A floor robot's recovery tank holds 82 L of dirty water under a fan that can pull 15 kPa. Design the cross wall that calms the water and keeps the roof from caving in.

Datum: the inner face of the tank's floor, on the centreline, under the wall.
- The tank is 667 mm wide and 257 mm high inside.
- The end wall is 183 mm ahead. The next cross wall is 190 mm behind.
- The cleaning opening in the roof starts 62 mm behind. From there an arm with a brush has to reach the end wall.
- Roof and sides come down over your piece as one hood, which can't be fastened to it.

Its share of the roof load is 1.9 kN. Water has to reach drains on both sides of it. We build 300 tanks a year.

Suction pulls the roof down onto the wall's top edge, so contact is enough there and only the floor edge is welded. The sheet fills the tank's full 257 mm and leaves 0.5 mm at each side, so that the hood slides over it.

Three windows, 170 mm square with 30 mm corners, let an arm through. They leave four uprights, 38 to 40 mm wide. In 1.52 mm sheet these have 237 mm² together, so 1.9 kN gives 8 MPa. Over the window's 170 mm, even an upright with hinged ends would buckle only above 700 N, against some 600 N on each of the middle two, which bear 210 mm of the roof's width.

The corners are cut off by 40 mm. At the floor that lets the last water through to either drain. Below the windows a 38 mm sill slows the surge. The wall is laser-cut from 304 like the tank, needs no bend, and is passivated after welding. Sharp laser-cut edges round the windows could cut the arm that reaches through, so they are broken by 0.3 mm on both faces before the wall is welded in.

The part in CadQuery (millimetres):

```python
"""Dirty baffle. x points forward; z = 0 is the underside of the tank's floor, 1.52 mm below the datum."""

import cadquery as cq

SHEET = 1.52
TANK_Y = 335
BAFFLE_WINDOW = 170
BAFFLE_PITCH = 210
DIRTY_H = 260
EDGE_BREAK = 0.3  # round the windows, on both faces, for the arm that reaches through

height = DIRTY_H
window_bottom, window_top = 40, height - 50

windows = (
    cq.Workplane("YZ", origin=(0, 0, (window_bottom + window_top) / 2))
    .rarray(BAFFLE_PITCH, 1, 3, 1)
    .rect(BAFFLE_WINDOW, window_top - window_bottom)
    .extrude(SHEET)
    .edges("|X")
    .fillet(30)
)

window_reach = BAFFLE_PITCH + BAFFLE_WINDOW / 2 + 1

baffle = (
    cq.Workplane("YZ", origin=(0, 0, height / 2))
    .rect(2 * (TANK_Y - SHEET) - 1, height - 2 * SHEET)
    .extrude(SHEET)
    .edges("|X")
    .chamfer(40)
    .cut(windows)
    .faces("|X")
    .edges(
        cq.selectors.BoxSelector(
            (-1, -window_reach, window_bottom - 1),
            (SHEET + 1, window_reach, window_top + 1),
            boundingbox=True,
        )
    )
    .chamfer(EDGE_BREAK)
)

result = baffle
```
